A clamp block has to be held out in front of a carriage housing, with a roller turning in between. Design the piece that joins them. Datum on the roller's axis at the clamp block's inner face: x toward the housing, y sideways, z away from the pipe.

The housing's face is at x 32, with M4 threads at y ±5.5, z 24.5. The face begins only at z 19.2 in the middle, and its lower edge slopes by 9.4° across the piece. The block is 40 mm wide and its two M4 screws arrive at x 0, at y ±15, z 11.5; they need a thread here. The roller is 28 mm across and fills x 3.25 to 28.25. It must turn freely and come off once this piece is removed.

The clamp pulls toward the pipe with 200 N at x 8.5. Expect knocks, rain and spatter. We build 200 a year.

The block's screws sit lower than the top of the roller, so the piece must straddle it. At the block end two legs, 12 mm long, reach down to z 7, with an arch of 15 mm radius between them: 1 mm clear of the roller. Behind the legs only a 12 mm thick beam is left, z 18 to 30, which passes 4 mm over the roller.

Bending at the housing is 200 × 23.5 = 4.7 N m. On a 40 × 12 mm section that is 5 MPa, so stiffness is ample. The joint matters more: tipping about the lower edge of the housing's face, on average 5.3 mm below the screws, pulls each M4 with about 440 N, well within its preload.

The long screws to the housing run through the beam, with heads sunk 4.5 mm so that the block lies flat over them. The legs are threaded right through. It is milled from 6061: outline and legs in one set-up, counterbores and threads from the other end.

The model, in build123d:

```python
"""Bridge. In its block's frame. It is screwed to the housing, and the block to its two legs, which straddle the roller."""

from build123d import *

FRONT = Vector(-1, 0, 0)
HIGH = (Align.CENTER, Align.CENTER, Align.MAX)
CLEAR = {3: 3.4, 4: 4.5, 5: 5.5, 6: 6.6}
HEAD_ROOM = {3: 6, 4: 7.5, 5: 9.5, 6: 11}
BOX_X = (36, 126)
PLATE_T = 8
FRONT_PLATE_X = BOX_X[0] - PLATE_T
IDLER_R = 14
BLOCK_X = -4
SLIM_W = 40
BRIDGE_L = FRONT_PLATE_X - BLOCK_X
BRIDGE_Z = (18, 30)
BRIDGE_SUNK = 4.5
LEG_L, LEG_Z, ARCH_R = 12, 7, IDLER_R + 1
BRIDGE_SCREWS, BLOCK_SCREWS = [(s * 5.5, 24.5) for s in (-1, 1)], [(s * 15, 11.5) for s in (-1, 1)]


def frame(origin, z_dir, x_dir=None):
    return Plane(origin=origin, z_dir=z_dir, x_dir=x_dir).location


def middle(span):
    return (span[0] + span[1]) / 2


def length(span):
    return span[1] - span[0]


def drill(points, out, d, depth):
    """Holes into the face that looks toward out."""
    with Locations(*[frame(p, out) for p in points]):
        Cylinder(d / 2, depth, align=HIGH, mode=Mode.SUBTRACT)


def counterbore(points, out, size, sunk, depth):
    drill(points, out, CLEAR[size], depth)
    drill(points, out, HEAD_ROOM[size], sunk)


def panel(xs, ys, radius=0):
    with BuildSketch(mode=Mode.PRIVATE) as sketch:
        with Locations((middle(xs), middle(ys))):
            RectangleRounded(length(xs), length(ys), radius) if radius else Rectangle(length(xs), length(ys))
    return sketch.sketch


def raise_up(sketch, start, end, plane=Plane.XY, mode=Mode.ADD):
    """Extrudes a sketch between two heights over a plane."""
    extrude(plane.offset(start) * sketch, amount=end - start, dir=plane.z_dir, mode=mode)


width = (-SLIM_W / 2, SLIM_W / 2)
with BuildPart() as bridge:
    raise_up(panel(width, (LEG_Z, BRIDGE_Z[1]), 3), 0, LEG_L, Plane.YZ)
    raise_up(panel(width, BRIDGE_Z, 3), LEG_L, BRIDGE_L, Plane.YZ)
    drill([(0, 0, 0)], FRONT, 2 * ARCH_R, LEG_L)
    counterbore([(0, *at) for at in BRIDGE_SCREWS], FRONT, 4, BRIDGE_SUNK, BRIDGE_L)
    drill([(0, *at) for at in BLOCK_SCREWS], FRONT, 4, LEG_L)

result = bridge.part
```
